The live centre line of a vacuum feedthrough takes a BNC plug's pin in air and ends as a contact pin in vacuum. Datum: socket tip.
- Plug pin 1.32 to 1.37 mm, held against 0.56 N at the smallest; bore at least 4.95 deep; socket body 2.06 to 2.21 across.
- Alumina tube round it: bore 2.4 from 1.0 to 15.7, then 2.9. The step at 15.7 sets the depth.
- From 11.7 to 13.7 alumina fills the space out to a 6.8 earthed bore. Aim for 50 ohms.
- Brazed into a 2.7 hole from 25.8 to 26.8, in a cap ending at 27.4.
- Customers' contacts fit a 2.6 pin and need 10 mm beyond the cap; end by 46.
- 3 A; 13 N push from the plug; 25 N sideways at the pin's end.
- Brazed at up to 830 °C, baked at 450 °C.
- 2,000 a year.

Kovar suits a rod brazed beside alumina, and one piece avoids a joint between socket and pin. Drawn 2.6 mm rod already has the pin's diameter, so only the socket and neck are turned down. At 40.3 mm long, 12.9 stands beyond the cap, with a rounded end. The side load gives 25 × 13.5 / 1.73 = 195 MPa, under the annealed yield of about 345.

Brazing softens the socket, so its fingers must be long. The bore is 1.55 mm and 6 deep, but a 0.4 slit runs to 10.5 and makes two fingers, closed to 1.2 at the tips. That leaves the empty tips 1.85 across, under the limit, so plug fit needs testing. Ending the slit with the bore would stress them to about 470 MPa; at 10.5 I estimate 120 to 130.

Where alumina fills the line, a 2.2 rod would give 28 ohms, so it is necked to 1.8, giving 44. Its shoulder at 15.7 stands on the tube's step.

CAD program (CadQuery, mm):

```python
"""Conductor. One rod, socket to pin. With mouth=SOCKET_BORE it is the blank, before the fingers are closed."""

from math import radians, tan
import cadquery as cq

LENGTH = 43.6
PIN_D, PIN_R = 2.6, 1
SOCKET_D, SOCKET_BORE, SOCKET_AT, SOCKET_R = 2.2, 1.55, 3.3, 0.15
SOCKET_DEPTH = 6
SOCKET_CLOSED = 1.2  # between the finger tips: each presses the plug's 1.32 to 1.37 pin with 1.4 to 1.9 N
SLIT_W, FINGER_L = 0.4, 10.5  # two fingers, so long that the annealed alloy springs back from 0.2
LEAD = 0.1  # lead-in chamfers
FLANGE_AT = 15
NECK_D, NECK_L, NECK_ANGLE = 1.8, 4, 25  # raises the line from 28 to 44 ohms where alumina fills it; its shoulder stands on the alumina tube's step
DRILL_POINT = 118
RAMP, POINT = (0.5 / tan(radians(a)) for a in (NECK_ANGLE, DRILL_POINT / 2))  # length per mm of diameter
CONDUCTOR_L, NECK_Z = LENGTH - SOCKET_AT, FLANGE_AT - SOCKET_AT
SOCKET_POINT = SOCKET_DEPTH + SOCKET_BORE * POINT
NECK = [(SOCKET_D, NECK_Z - (SOCKET_D - NECK_D) * RAMP), (NECK_D, NECK_Z), (NECK_D, NECK_Z + NECK_L), (PIN_D, NECK_Z + NECK_L)]


def half_section(*points):
    """The outline to revolve about z, from (diameter, z) corners."""
    return cq.Workplane("XZ").polyline([(d / 2, z) for d, z in points]).close()


def socket_finger(closing):
    """The half of the socket on +y, its tip leaning in by closing."""
    lean = cq.Vector(0, closing, FINGER_L)
    tip = cq.Plane(origin=(0, -closing, 0), xDir=(1, 0, 0), normal=lean)
    rim = cq.Wire.makeCircle(SOCKET_D / 2, tip.origin, cq.Vector(0, 0, 1))
    bore = half_section(
        (0, -LEAD), (SOCKET_BORE + 4 * LEAD, -LEAD), (SOCKET_BORE, LEAD), (SOCKET_BORE, SOCKET_DEPTH), (0, SOCKET_POINT)
    ).revolve(360, (0, 0, 0), (0, 1, 0))
    half = (
        cq.Workplane(tip)
        .center(0, SLIT_W / 2)
        .box(2 * SOCKET_D, 2 * SOCKET_D, 3 * FINGER_L, centered=(True, False, True))
    )
    return (
        cq.Workplane(obj=cq.Solid.extrudeLinear(rim, [], lean))
        .faces("<Z").edges().fillet(SOCKET_R)
        .cut(bore.val().moved(cq.Location(tip)))
        .intersect(half)
    )


mouth = SOCKET_CLOSED

finger = socket_finger((SOCKET_BORE - mouth) / 2)
conductor = (
    half_section((0, FINGER_L), (SOCKET_D, FINGER_L), *NECK, (PIN_D, CONDUCTOR_L), (0, CONDUCTOR_L))
    .revolve(360, (0, 0, 0), (0, 1, 0))
    .faces(">Z").edges().fillet(PIN_R)
    .union(finger)
    .union(finger.rotate((0, 0, 0), (0, 0, 1), 180))
)

result = conductor
```
